In our RF output transformer, two copper tubes side by side make a one-turn primary, and this piece joins them at one end. It carries about 8.4 A at 13.56 MHz. It is also the primary's centre tap: the amplifier's supply current, 15.1 A DC at 40 V, comes in through it from the board and divides between the two tubes. We use two per generator, 600 a year.

The tubes are 9 mm in outside diameter, 19 mm apart, with their axes 10 mm above the circuit board. They stand 2 mm out of ferrite sleeves 17.5 mm in diameter, and the piece sits against the sleeves' ends. It is soldered to both tubes and to the board, and it should keep the sleeves from sliding off. The tubes' bores stay open, since a winding is threaded through them afterwards.

A flat plate with two holes is the shortest path between the tubes. At 13.56 MHz the current runs in the outer 0.02 mm of copper, so thickness does nothing for resistance there. The direct current uses the whole thickness, but needs little of it: 7.6 A to each tube, through 10 mm of copper 9 mm wide and 1 mm thick, meets 0.02 milliohm and makes about 1 mW. I take 1 mm, which is stiff enough to handle and leaves 1 mm of tube standing out for a solder fillet.

The holes are 9.2 mm, which gives 0.1 mm all round for solder to flow in. They clear the whole tube, so the bores stay open for the winding.

The plate is 36 mm wide and 19 mm high. Its lower edge is 10 mm below the tubes' axes, so it stands on the board and sets their height while it is soldered. At the top it reaches 9 mm above the axes, just past the sleeves, and holds them in place.

It is laser-cut from copper sheet, with no bends, and tinned so that it solders readily.

The part in OpenSCAD (millimetres):

```openscad
// Centre tap, drawn lying flat. The origin is midway between the tubes' axes;
// +y points up from the board, whose surface is at y = -10.

$fn = 96;

eps = 0.01;

liner_d = 9;
liner_pitch = 19;
liner_z = 10;
end_plate_t = 1;
end_plate_w = 17;
end_plate_h = 19;
slip = 0.2;
liners = 2;

plate_w = end_plate_w + (liners - 1) * liner_pitch;

module plate() {
    difference() {
        translate([-plate_w / 2, -liner_z, 0])
            cube([plate_w, end_plate_h, end_plate_t]);

        for (i = [0 : liners - 1])
            translate([(i - (liners - 1) / 2) * liner_pitch, 0, -eps])
                cylinder(d = liner_d + slip, h = end_plate_t + 2 * eps);
    }
}

plate();
```
